We need a pull handle that also locks a trailer's swinging leg in place. The datum is the face between the leg's carrier and its mounting plate.

In front of the datum is the carrier's web, 7 mm thick; two guide tabs, also 7 mm thick, have their front faces 54 mm out. Web and tabs have 13 mm holes in line, 75 mm apart. Behind the datum the plate, 8 mm thick, has matching 13 mm holes. The swinging leg's 48 mm tube runs parallel to the bow, its axis 55 mm in front of the datum and 37.5 mm to one side of the handle's plane.

The lock must reach 8 mm into the plate and come out with a 10 mm pull. On each side a spring pushes a 13 mm bore washer towards the plate. A 4 x 24 mm spring pin catches the washer, and rests against the web's front when locked.

Each side takes 2.6 kN sideways at the datum. The hand pulls with about 61 N, in gloves, and a soft grip will be moulded on. 20,000 a year, outdoors and greased.

One bent rod does both jobs: its two ends are the lock pins and its bow is the handle. Both pins then move together, with no joint between them.

The rod is 12 mm S355, which sees 2,600 / 113 = 23 MPa in shear. In 13 mm holes it tolerates 1 mm of error in the legs' pitch, and the legs are set in a gauge after bending. Each tip has a 1 mm chamfer to find its hole.

The legs run straight for 63 mm, so the bends begin 1 mm outside the tabs when locked. Then they flare at 45° to a bow 110 mm wide between centre lines, with about 45 mm between rod and tabs, and 33 mm between rod and tube, for gloved fingers. All bends have an 18 mm radius, 1.5 times the rod.

The 4 mm cross holes lie 17 mm from the tips, well clear of the shear plane. Even so, the pins' local bending in their loose holes needs a proof load. Zinc plating comes before the grip.

The model, in CadQuery:

```python
"""Lock handle.

The origin lies midway between the pins' tips, 8 mm behind the brief's datum when locked; the bow is toward -Y.
PLATE_Y, WEB_Y, TAB_Y, LOCK_TIP_Y and LOCK_PIN_Y are measured from the tube's axis, 55 mm in front of the datum.
"""

import math

import cadquery as cq

PLATE_Y = 55
CARRIER_T = 7
TAB_Y = 1
WEB_Y = PLATE_Y - CARRIER_T
LOCK_AT, LOCK_D, LOCK_BEND_R = 37.5, 12, 18
BOW_GAP = 1
BOW_ANGLE = 45
BOW_RUN = 10
LOCK_IN = 8
LOCK_CHAMFER = 1
PIN_D = 4
LOCK_TIP_Y = PLATE_Y + LOCK_IN
LOCK_LEG = LOCK_TIP_Y - TAB_Y + BOW_GAP
LOCK_PIN_Y = WEB_Y - PIN_D / 2


def handle_path():
    """Centre line of one half of the lock handle, from the leg's tip to the middle of the bow."""
    s = math.sin(math.radians(BOW_ANGLE))
    c = math.cos(math.radians(BOW_ANGLE))
    return (
        cq.Workplane("XY")
        .moveTo(LOCK_AT, 0)
        .lineTo(LOCK_AT, -LOCK_LEG)
        .tangentArcPoint((LOCK_BEND_R * (1 - c), -LOCK_BEND_R * s))
        .line(BOW_RUN * s, -BOW_RUN * c)
        .tangentArcPoint((-LOCK_BEND_R * c, -LOCK_BEND_R * (1 + s)))
        .hLineTo(0)
    )


half = (
    cq.Workplane("XZ", origin=(LOCK_AT, 0, 0))
    .circle(LOCK_D / 2)
    .sweep(handle_path())
    .faces(">Y")
    .edges()
    .chamfer(LOCK_CHAMFER)
)
pin_hole = (
    cq.Workplane("XY", origin=(LOCK_AT, LOCK_PIN_Y - LOCK_TIP_Y, 0))
    .circle(PIN_D / 2)
    .extrude(LOCK_D, both=True)
)
handle = half.cut(pin_hole).mirror("YZ", union=True)

result = handle
```
